- Closes the back of a machine cabinet for good and helps keep its frame square.
- The opening is 620 mm wide and 467 mm high, between 40 mm square steel tubes welded at its corners.
- Datum: the outer face of those tubes. The panel must not stand proud of it.
- Switchgear bars and their screws begin 32 mm inside that face.
- Sideways load from the machine's moving slide is about 40 N.
- Nothing passes through the panel, and it is never opened.
- Indoor factory air; painted with the cabinet. 20 a year.

A flat sheet would be hard to hold in the opening and would drum, so the panel is a shallow tray: 1.5 mm DC01 with four flanges folded inward. The flanges give it stiffness and lie along the tubes for stitch welds.

It measures 619.4 x 466.4 mm, 0.6 mm under the opening each way. The welder pushes it into one corner, so two sides touch and the play lies on the other two. The face sits 1 mm inside the tubes. With 22 mm flanges the tray ends 23 mm in, 9 mm clear of the switchgear.

Strength does not set the sheet: 40 N across 619 x 1.5 mm is 0.04 MPa. Past each bend the flanges reach out to 0.4 mm from their neighbours, edge to edge. The corners are not quite closed: the bends leave a 3.5 mm square notch in the face at each one, and 2 x 2 mm of it opens straight into the cabinet, far too small for a finger. Laser and press brake need no special tool for 20 a year.

The part in OpenSCAD (millimetres):

```openscad
// Rear panel, seen from behind the cabinet: x to the right, y up, z outward.
//
// The origin is the middle of its outer face, which lies 1 mm inside the outer face of the tubes.

$fn = 96;
eps = 0.01;

SHEET = 1.5;
BEND_R = 1.5;
WIDTH = 700;
TABLE_Z = 680;
TABLE_T = 15;
TUBE = 40;
FOOT_Z = 100;
FOOT_PLATE_T = 10;
PAD_T = 8;
LEG_Z = FOOT_Z + FOOT_PLATE_T;
LEG_TOP = TABLE_Z - TABLE_T - PAD_T;
SILL_Z = LEG_Z + TUBE;
LINTEL_Z = LEG_TOP - TUBE;
OPEN_W = WIDTH - 2 * TUBE;
OPEN_H = LINTEL_Z - SILL_Z;
PANEL_FLANGE = 22;
PANEL_PLAY = 0.6;

// A block between two heights, with its upper corners rounded.
module round_top(width, bottom, top, r) {
    hull() {
        for (side = [-1, 1])
            translate([side * (width / 2 - r), top - r]) circle(r);
        translate([-width / 2, bottom]) square([width, 1]);
    }
}

// Section of a sheet with its face on y = 0 and a flange folded down at each end.
module folded(across, depth) {
    difference() {
        round_top(across, -depth, 0, BEND_R + SHEET);
        round_top(across - 2 * SHEET, -depth - eps, -SHEET, BEND_R);
    }
}

// The sheet with one pair of flanges, extruded along z.
module folded_pair(across, along, depth) {
    bend = BEND_R + SHEET;
    linear_extrude(along - 2 * bend - 1, center = true)
        folded(across, depth);
    // past the bends the flanges reach out and narrow the open corners
    linear_extrude(along - 2 * SHEET - 0.6, center = true)
        intersection() {
            folded(across, depth);
            translate([-across / 2 - 1, -depth - 1])
                square([across + 2, depth + 1 - bend - 0.5]);
        }
}

// A sheet with its face on z = 0 and four flanges folded back.
module tray(w, h, depth) {
    rotate([90, 0, 0]) folded_pair(w, h, depth);
    rotate([90, 0, 90]) folded_pair(h, w, depth);
}

tray(OPEN_W - PANEL_PLAY, OPEN_H - PANEL_PLAY, PANEL_FLANGE);
```
